A plastic cap closes the back of each wrist joint on a robot arm. Fitters take it off for service, and the joint between cap and housing has to keep out dust and splashes to IP54.

- Housing rim: a cylinder 78 mm outside and about 72 inside, cut by a plane tilted 14° from square.
- Cap: its edge follows the same plane. Its wall is 2 mm, inward from 78 mm, and a bead stands 1.4 mm proud outside.
- The cap is screwed down on three posts, which hold it 1 mm off the rim. Height errors of some tenths are to be expected.
- The cap is thin plastic with only three screws, and must not be bowed between them.
- Yearly need: 1,500.

Because the posts fix the gap and not the screws, the seal has to fill whatever gap there is at little force. That calls for soft foam rather than solid rubber, which would lift the thin cap between its screws. The foam must be closed-cell: squeezed by only a third, an open-cell one would let splashes seep through. A steel-rule die cuts it flat from sheet.

A round rim cut at 14° is an ellipse, longer by 1 / cos 14°. So the outline is 80.4 × 78 mm outside and 74.8 × 72.6 mm inside. Cut as a plain circle, it would leave the rim at its high and low ends.

The band is about 2.7 mm wide. It covers the cap's 2 mm wall and stays just outside the housing's inner edge, where it could otherwise hang into the room with the board.

It is 1.5 mm thick as cut and is squeezed to 1 mm. That third takes up the height errors of posts and rim.

The part in OpenSCAD (millimetres):

```openscad
// Small cap gasket.

$fn = 192;

RIM_SLOPE = 14;
GASKET_FREE = 1.5;

barrel = 78;
wall = 3;
room = barrel - 2 * wall;

module gasket_ellipse(d) {
    scale([1 / cos(RIM_SLOPE), 1])
        circle(d = d);
}

linear_extrude(GASKET_FREE)
    difference() {
        gasket_ellipse(barrel);
        gasket_ellipse(room + 0.6);
    }
```
